One shaft carries a servo motor's rotor and is also its output. Stations count rearward from the mounting face. The customer's end is 35 mm (+0.01/0) from -79 to -3, with a 10 x 8 x 60 key and an M12 end thread. A 45 x 19 ball bearing sits at 11 to 30 with a standard 45 mm circlip ahead of it, and a 30 x 16 one at 157 to 173. Between them, from 34.6 to 151.4, rotor core and end plates with bores of 48 H7 must be held against 71.1 N m. At the back, beyond a 22 mm hole in the bracket, an encoder with a 1:10 taper socket, 10.9 mm at its wide end, is drawn on by an M4 screw until that end stands at 182. The belt pulls with 1470 N at the tip, and 490 N acts along the axis. We need 6,000 a year.

Every piece must slide on from its own end, so the diameters fall away both ways from a 55 mm collar between front bearing and rotor: 45 and 35 mm toward the customer; 48, 37, 30 and 20 mm toward the encoder. The collar stops the bearing on one side and the rotor's end plate on the other.

Bending is worst at the root of the 35 mm end: 1470 N × 76 mm gives 27 MPa, and peak torque adds 8 MPa of shear. C45 carries that without hardening. A 1.2 mm radius eases the corner.

The shaft is turned from bar, and its seats are then ground. The rotor seat is 48.06 mm for a press fit that carries the torque without a key. Journals are 0.01 mm over size, and the stretch ahead of the front one is 44.9 mm, so the bearing passes it freely. Grooves 2 mm wide let the wheel run out at the shoulders.

The part in CadQuery (millimetres):

```python
"""Shaft."""

import math
import cadquery as cq

JOURNAL_PRESS = 0.01  # journals, k5
ROTOR_SHRINK = 0.06
LEAD = 0.5  # lead-in chamfers
PITCH = {2: 0.4, 2.5: 0.45, 3: 0.5, 4: 0.7, 5: 0.8, 6: 1, 8: 1.25, 12: 1.75}
FRONT_BEARING = (45, 85, 19, 57.6)  # 6209
REAR_BEARING = (30, 62, 16, 40.3)  # 6206
FRONT_BEARING_AT, REAR_BEARING_AT = 11, 157
COLLAR_AT = FRONT_BEARING_AT + FRONT_BEARING[2]  # the collar's front face, which stops the front bearing
CLIP_GROOVE_D, CLIP_GROOVE_W = 42.5, 1.85
TIP_AT, SHOULDER_AT, SHAFT_D, SHOULDER_D, SHOULDER_R = -79, -3, 35, 44.9, 1.2
KEY_W = 10
KEY_H = 8
KEY_L = 60
KEYWAY_DEEP = 5
END_THREAD, END_SINK_D = 25, 12.6
COLLAR_D, ROTOR_SEAT_D, ABUTMENT_D, STUB_D = 55, 48, 37, 20
RELIEF_W, RELIEF_CUT = 2, 0.3  # grinding reliefs
TAPER_AT, TAPER_D, TAPER_L, TAPER = 181, 11, 10, 0.1  # 1:10
TAPER_THREAD, TAPER_SINK_D = 10.5, 5.5
STATOR_AT = 38
SHEET_T = 0.5
SHEETS = 220
STACK = SHEETS * SHEET_T
PLATE_T = 3.42
COLLAR_END_AT = STATOR_AT - PLATE_T


def lean(length, angle):
    return length * math.tan(math.radians(angle))


def drill_depth(d, thread):
    """Depth of the full tap drill under a blind thread."""
    return thread + 1.5 * PITCH[d] + 0.1


def tap_drill(d):
    return round(d - PITCH[d] + 0.001, 2 if d < 3 else 1)


def tapped(d, thread, sink_d):
    """A blind tapped hole with a 60 degree countersink, that goes down from z = 0."""
    core, deep = tap_drill(d) / 2, drill_depth(d, thread)
    return (
        cq.Workplane("XZ")
        .polyline([(0, 0), (sink_d / 2, 0), (d / 2, -lean((sink_d - d) / 2, 60)), (d / 2, -thread),
                   (core, -thread), (core, -deep), (0, -deep - lean(core, 31))])
        .close()
        .revolve(360, (0, 0, 0), (0, 1, 0))
    )


FRONT_JOURNAL_R, REAR_JOURNAL_R, SEAT_R = (FRONT_BEARING[0] + JOURNAL_PRESS) / 2, (REAR_BEARING[0] + JOURNAL_PRESS) / 2, (ROTOR_SEAT_D + ROTOR_SHRINK) / 2
SEAT_END_AT, JOURNAL_END_AT, SHAFT_END_AT = STATOR_AT + STACK + PLATE_T + 1, REAR_BEARING_AT + REAR_BEARING[2] + 1, TAPER_AT + TAPER_L
TAPER_END_R = (TAPER_D - TAPER * TAPER_L) / 2
SHAFT_TIP = [(0, TIP_AT), (SHAFT_D / 2 - 1, TIP_AT), (SHAFT_D / 2, TIP_AT + 1), (SHAFT_D / 2, SHOULDER_AT - SHOULDER_R)]
SHAFT_FRONT = [(SHOULDER_D / 2 - LEAD, SHOULDER_AT), (SHOULDER_D / 2, SHOULDER_AT + LEAD),
               (SHOULDER_D / 2, FRONT_BEARING_AT - 1), (FRONT_JOURNAL_R, FRONT_BEARING_AT - 1), (FRONT_JOURNAL_R, COLLAR_AT), (COLLAR_D / 2 - LEAD, COLLAR_AT), (COLLAR_D / 2, COLLAR_AT + LEAD)]
SHAFT_REAR = [(TAPER_END_R - 0.3, SHAFT_END_AT), (TAPER_END_R + 0.3 * TAPER / 2, SHAFT_END_AT - 0.3), (TAPER_D / 2, TAPER_AT), (STUB_D / 2 - LEAD, TAPER_AT), (STUB_D / 2, TAPER_AT - LEAD),
              (STUB_D / 2, JOURNAL_END_AT), (REAR_JOURNAL_R - LEAD, JOURNAL_END_AT), (REAR_JOURNAL_R, JOURNAL_END_AT - 1), (REAR_JOURNAL_R, REAR_BEARING_AT),
              (ABUTMENT_D / 2, REAR_BEARING_AT), (ABUTMENT_D / 2, SEAT_END_AT), (SEAT_R - LEAD, SEAT_END_AT), (SEAT_R, SEAT_END_AT - 1), (SEAT_R, COLLAR_END_AT), (COLLAR_D / 2, COLLAR_END_AT)]
SHAFT_GROOVES = [(CLIP_GROOVE_D, FRONT_BEARING_AT - CLIP_GROOVE_W, CLIP_GROOVE_W), (FRONT_BEARING[0] - 2 * RELIEF_CUT, COLLAR_AT - RELIEF_W, RELIEF_W),
                 (ROTOR_SEAT_D - 2 * RELIEF_CUT, COLLAR_END_AT, RELIEF_W), (REAR_BEARING[0] - 2 * RELIEF_CUT, REAR_BEARING_AT, RELIEF_W)]

shaft = (
    cq.Workplane("XZ")
    .polyline(SHAFT_TIP)
    .tangentArcPoint((SHOULDER_R, SHOULDER_R))
    .polyline([*SHAFT_FRONT, *SHAFT_REAR[::-1], (0, SHAFT_END_AT)], includeCurrent=True)
    .close()
    .revolve(360, (0, 0, 0), (0, 1, 0))
)
for d, z, width in SHAFT_GROOVES:
    shaft = shaft.cut(cq.Workplane("XY", origin=(0, 0, z)).circle(COLLAR_D).circle(d / 2).extrude(width))

shaft = shaft.cut(tapped(12, END_THREAD, END_SINK_D).rotate((0, 0, 0), (1, 0, 0), 180).translate((0, 0, TIP_AT)))
shaft = shaft.cut(tapped(4, TAPER_THREAD, TAPER_SINK_D).translate((0, 0, SHAFT_END_AT)))

keyway = cq.Plane(origin=(0, SHAFT_D / 2 - KEYWAY_DEEP, TIP_AT), xDir=(0, 0, 1), normal=(0, 1, 0))
shaft = shaft.cut(cq.Workplane(keyway).slot2D(2 * KEY_L, KEY_W).extrude(KEY_H))

result = shaft
```
